This is the terminal block of a small motor's stator, so that the stator can be soldered and tested on the bench and later plugged onto a circuit board.

Datum: the motor side of the housing web, which is 2 mm thick. The block drops through a slot there, 17.2 × 4.2 mm with round ends, centred 12.5 mm from the motor axis and lying tangentially. The coil ends are 0.8 mm above the datum. Between the coils, at radius 14.4 mm and 30° either side of the block's centre line, are gaps 1.4 mm wide. They may be used to hold the block.

It holds five gilt brass pins, 1 mm thick and knurled for pressing in, in a row at 2.5 mm pitch, pointing away from the motor. Three phase leads (11 A peak) and two thermistor leads, each 0.35 mm, come down from the winding to the pins. Expect 48 V and 135 °C. 20,000 a year.

Heat, solder and live pins call for a flame-rated, glass-filled plastic: PBT-GF30 V0, injection moulded.

The body is 17 × 4 mm before its ends are flatted, with 0.1 mm to the slot along each side. It is 2.2 mm deep, just through the web. On it stands a spine 2 mm wide and 0.8 mm high, which rests on the coil ends and sets the height. Two pegs, 1.3 mm thick and 3.5 mm long, enter the gaps between the coils and place the block to about 0.1 mm. They don't hold it: a jig keeps the pins true to the flat in the stator's bore while varnish bonds the block to the coils, so the pins meet their receptacles.

Each pin is pressed into a 0.92 mm hole. Beside each, on both long sides, runs a groove 0.8 mm wide and deep, so a lead reaches its pin without being pinched by the slot.

The ends are flatted to 16 mm. The mould's gate sits on one flat, and its stub has 0.6 mm before it would touch the slot.

The model, in CadQuery:

```python
"""Motor plug. The stator's terminal block. The leads run down its grooves, and are wrapped and soldered round the pins' roots before the stator is fitted.
The motor's axis is the z axis, and z grows toward the motor; the datum, the web's motor side, is at z = 12.5."""

import math
import cadquery as cq

LEAD_IN = 0.3               # chamfer under the body, and fillet at the spine's foot
MOUTH = 0.1                 # chamfers of the pins' holes
STATOR_Z = 14.1
COAT_T = 0.15
COIL_T = 0.65
COIL_Z = STATOR_Z - COAT_T - COIL_T
WEB_TOP = 12.5
PHASE_X, PHASE_Y, NTC_X = (-5, 0, 5), 12.5, (-2.5, 2.5)
PLUG_L = 17
PLUG_W = 4
PLUG_Z = 10.3
SPINE_L = 16.2
SPINE_W = 2
GATE_FLATS = 16                             # across the plug's ends, so that the gate's stub has 0.6 to the web's slot
PEG_D, PEG_H, PEG_AT = 1.3, 3.5, (60, 120)  # the plug's pegs stand in two of the stator's slots
MOTOR_PIN_D = 1
MOTOR_PIN_GRIP = 0.08
LEAD_GROOVE = 0.8


def lean(height, angle):
    return height * math.tan(math.radians(angle))


def hole(d, depth, mouth):
    """A round hole from z = 0 up, with a chamfer at its mouth."""
    corners = [(0, 0), (d / 2 + mouth, 0), (d / 2, mouth), (d / 2, depth), (0, depth)]
    return cq.Workplane("XZ").polyline(corners).close().revolve(360, (0, 0), (0, 1))


MOTOR_PINS = [(x, PHASE_Y, MOTOR_PIN_D) for x in PHASE_X + NTC_X]

plug = (
    cq.Workplane(cq.Plane((0, PHASE_Y, WEB_TOP), (1, 0, 0), (0, 0, -1)))
    .slot2D(PLUG_L, PLUG_W)
    .extrude(WEB_TOP - PLUG_Z, taper=1)
)
plug = plug.edges(cq.selectors.DirectionMinMaxSelector(cq.Vector(0, 0, 1), False)).chamfer(LEAD_IN)

# the spine lies on the coil ends
spine = (
    cq.Workplane("XY", origin=(0, PHASE_Y, WEB_TOP))
    .slot2D(SPINE_L, SPINE_W)
    .extrude(COIL_Z - WEB_TOP, taper=1)
)
spine_foot = cq.selectors.BoxSelector(
    (-PLUG_L / 2, PHASE_Y - 0.75 * SPINE_W, WEB_TOP - 0.1),
    (PLUG_L / 2, PHASE_Y + 0.75 * SPINE_W, WEB_TOP + 0.1),
    boundingbox=True,
)
plug = plug.union(spine).edges(spine_foot).fillet(LEAD_IN)

grooves = (
    cq.Workplane("XY", origin=(0, 0, PLUG_Z))
    .pushPoints([(x, y + side * PLUG_W / 2) for x, y, _ in MOTOR_PINS for side in (-1, 1)])
    .slot2D(2 * LEAD_GROOVE, LEAD_GROOVE, 90)
    .extrude(COIL_Z - PLUG_Z)
)
plug = plug.cut(grooves)

# a flat on each end; the gate lies on one
flat = (
    cq.Workplane("XZ", origin=(0, PHASE_Y, 0))
    .polyline(
        [(GATE_FLATS / 2 - lean(abs(z - WEB_TOP), 1), z) for z in (COIL_Z, WEB_TOP, PLUG_Z)]
        + [(PLUG_L, PLUG_Z), (PLUG_L, COIL_Z)]
    )
    .close()
    .extrude(PLUG_W, both=True)
)
plug = plug.cut(flat).cut(flat.mirror("YZ"))

pegs = (
    cq.Workplane("XY", origin=(0, 0, COIL_Z))
    .pushPoints([(lean(PHASE_Y, 90 - a), PHASE_Y) for a in PEG_AT])
    .circle(PEG_D / 2)
    .extrude(PEG_H, taper=0.6)
)
plug = plug.union(pegs)

for x, y, d in MOTOR_PINS:
    plug = plug.cut(hole(d - MOTOR_PIN_GRIP, WEB_TOP - PLUG_Z, MOUTH).translate((x, y, PLUG_Z)))

result = plug
```
